Silt leaves a dredging head through its back wall and turns upward into a pump. This piece forms the floor and back of the box that guides it.

Datum: the opening's centre on the wall's rear face, back and up.
- The opening is 160 mm across, with a flat top 61 above the centre.
- The pump's seat plate has its underside 115.5 up. Its inlet, 104 mm wide, is centred 80 back, and the plate ends 204 back.
- Flat side walls close the box, 170 mm apart inside.
- Stones of 40 mm must not lodge. All seams must be airtight, or the pump loses its prime in shallow water.
- The seat's rear edge rests on this piece. The pump weighs 43 kg.
- Stay within 100 below the datum and 215 back.
- Abrasive flow. 60 a year.

The flow must turn from level to upright without a corner where stones settle. A square box would have one at the lower back. So the sheet runs level for 95 mm, climbs at 45 degrees, then stands upright to the seat.

It is one blank of 4.76 mm S235, 170 mm wide, with two 45 degree folds of 5 mm inside radius. Folds leave no seam across the flow to leak or wear. Only the edges are welded.

The floor's upper face lies 84 below the datum, 4 mm under the opening's lower edge, so stones drop in and don't catch on a step. The outside reaches 89 down.

The back stands 192 behind the wall. The seat overhangs it by 12 mm, which leaves room for a fillet weld outside. The pump's 420 N stands on an upright sheet 170 mm wide, less than 1 MPa. The thickness is for wear.

The model, in build123d:

```python
"""Suction chute, drawn from the axis of the head's auger: x back, y up, z across. The opening's centre on the wall's rear face is at (147, -7, 0)."""

from functools import cache
from build123d import *

HOOD_T = 4.76
PLATE_T = 9.53
HOOD_R = 5
AUGER_Y = 108
AUGER_Z = 172
HOOD_BACK = 255
CHUTE_W = 170
CHUTE_Z = 76
CHUTE_KNEE = 350
CHUTE_BACK = 447
SEAT_Z = 290


def from_auger(y, z):
    return Vector(y - AUGER_Y, z - AUGER_Z)


def folded_section(points, thickness, radius, plane=Plane.XY):
    """The section of a folded sheet, from the corners of the face that has the metal on its left."""
    points = [Vector(p) for p in points]
    lefts = [(b - a).normalized().rotate(Axis.Z, 90) for a, b in zip(points, points[1:])]
    middle = [p + (m + n) / (1 + m.dot(n)) * thickness / 2 for p, m, n in zip(points, lefts[:1] + lefts, lefts + lefts[-1:])]
    with BuildSketch(plane) as section:
        with BuildLine():
            FilletPolyline(*middle, radius=radius + thickness / 2)
        trace(line_width=thickness)
    return section.sketch


CHUTE = [from_auger(HOOD_BACK, CHUTE_Z), from_auger(CHUTE_KNEE, CHUTE_Z), from_auger(CHUTE_BACK, CHUTE_Z + CHUTE_BACK - CHUTE_KNEE), from_auger(CHUTE_BACK, SEAT_Z - PLATE_T)]


@cache
def make_suction_chute():
    with BuildPart() as chute:
        extrude(folded_section(CHUTE, HOOD_T, HOOD_R), amount=CHUTE_W / 2, both=True)
    return chute.part


result = make_suction_chute()
```
